- Cushions the end of travel of a robot's waist, one buffer for each direction.
- A hardened 10 mm pin hangs from the turning shoulder, 61 mm from the waist axis. Its tip reaches 14 mm below the top of the base.
- Each buffer sits in an open-topped pocket in the aluminium base: 15.6 mm radially, 11 mm along the pin's path, 21 mm deep, with 3.5 mm corners. The pocket's middle is 59.5 mm behind the axis and 9.5 mm to one side.
- Behind it, a solid 8 mm web separates the two pockets. On the side away from the web, a groove in the base, 12 mm wide and 15 mm deep, opens into the pocket and lets the pin in.
- The shoulder turns 1 mm above the base.
- Worst hit: 18 J from the arm at full speed, estimated at 8 kN. A buffer that has taken such a hit is replaced.
- It must stay put without tools or glue. 1,600 a year.

An 18 J hit needs a tough elastic block with metal behind it, and the pocket supplies the metal. I use polyurethane of 95 Shore A. It comes as extruded bar, so each buffer is one saw cut and needs no mould.

The bar is 16 x 11 mm with 4 mm corners. Across the 15.6 mm pocket it is squeezed by 0.4 mm, which holds it in and still lets a fitter pull it out after a hit, once the shoulder is off. Along the pin's path it fits size for size, so the force goes straight through 11 mm of polyurethane into the web.

At 20 mm long, its top lies 1 mm below the base's rim and 2 mm below the turning shoulder. The pin's tip reaches 14 mm down, so it meets the block over 13 mm of height.

The part in CadQuery (millimetres):

```python
"""Buffer of the waist (J1). The origin is the middle of its foot, on the pocket's floor: x radial, y along the pin's path, z up."""

import cadquery as cq

BUFFER_BAR = (16, 11, 4)
BUFFER_H = 20

w, h, r = BUFFER_BAR

result = cq.Workplane("XY").rect(w, h).extrude(BUFFER_H).edges("|Z").fillet(r)
```
